- Seals the rim of a plastic chain cover against a flat aluminium plate, to keep wash water and grit off the chain.
- Datum: the axis of the driven sprocket, x toward the motor.
- The plate's edge is an oval of 36 mm radius about x = 0 and x = 185.2. The cover's rim, 2 mm thick, runs just inside that edge.
- Posts hold the rim 2 mm above the plate. Two M4 screws pull the cover down, with no others along the rim.
- Screw heads stand on the plate inside the rim: some reach 29.5 mm from the line between the two centres, and one, 7.6 mm across, is at x = 213.7.
- The cover comes off for chain service, and the seal must stay in place.
- Splash, no standing pressure. 400 a year.

Only two screws close a rim over half a metre long, so the seal must be soft enough not to bow the cover. I use EPDM foam, 3 mm thick. The posts stop the rim at 2 mm, which squeezes the foam by a third all the way round.

It is cut as one closed ring from self-adhesive sheet, so there is no joint to leak, and it stays on the plate when the cover is lifted.

The outside follows the plate's edge, which makes it easy to place by eye. The band is 5 mm wide, so its inner edge runs 31 mm from the centre line, past the screw heads, and the 2 mm rim still lands on it with its full width.

At the motor's end a 5 mm band would lie under the head at x = 213.7. There the inner outline is drawn out by 2 mm. The band narrows to 3 mm and clears the head by 0.7 mm.

The part in CadQuery (millimetres):

```python
"""Guard gasket."""

import cadquery as cq

CHAIN_PITCH = 9.525
CHAIN_LINKS = 52
SPROCKET_TEETH = 15
CHAIN_C = (CHAIN_LINKS - SPROCKET_TEETH) / 2 * CHAIN_PITCH
CASE_R = 36
SLEEVE_OVAL = 9
GUARD_SEAL_T = 3
GUARD_SEAL_W = 5
CASE_C = CHAIN_C + SLEEVE_OVAL  # between the centres of the plate's oval; x runs from the driven sprocket toward the motor, z out of the plate

gasket = (
    cq.Workplane("XY")
    .moveTo(CASE_C / 2, 0)
    .slot2D(CASE_C + 2 * CASE_R, 2 * CASE_R)
    .moveTo(CASE_C / 2 + 1, 0)
    .slot2D(CASE_C + 2 + 2 * (CASE_R - GUARD_SEAL_W), 2 * (CASE_R - GUARD_SEAL_W))  # narrower at the motor's end, for the screw head at x = 213.7
    .extrude(GUARD_SEAL_T)
)

result = gasket
```
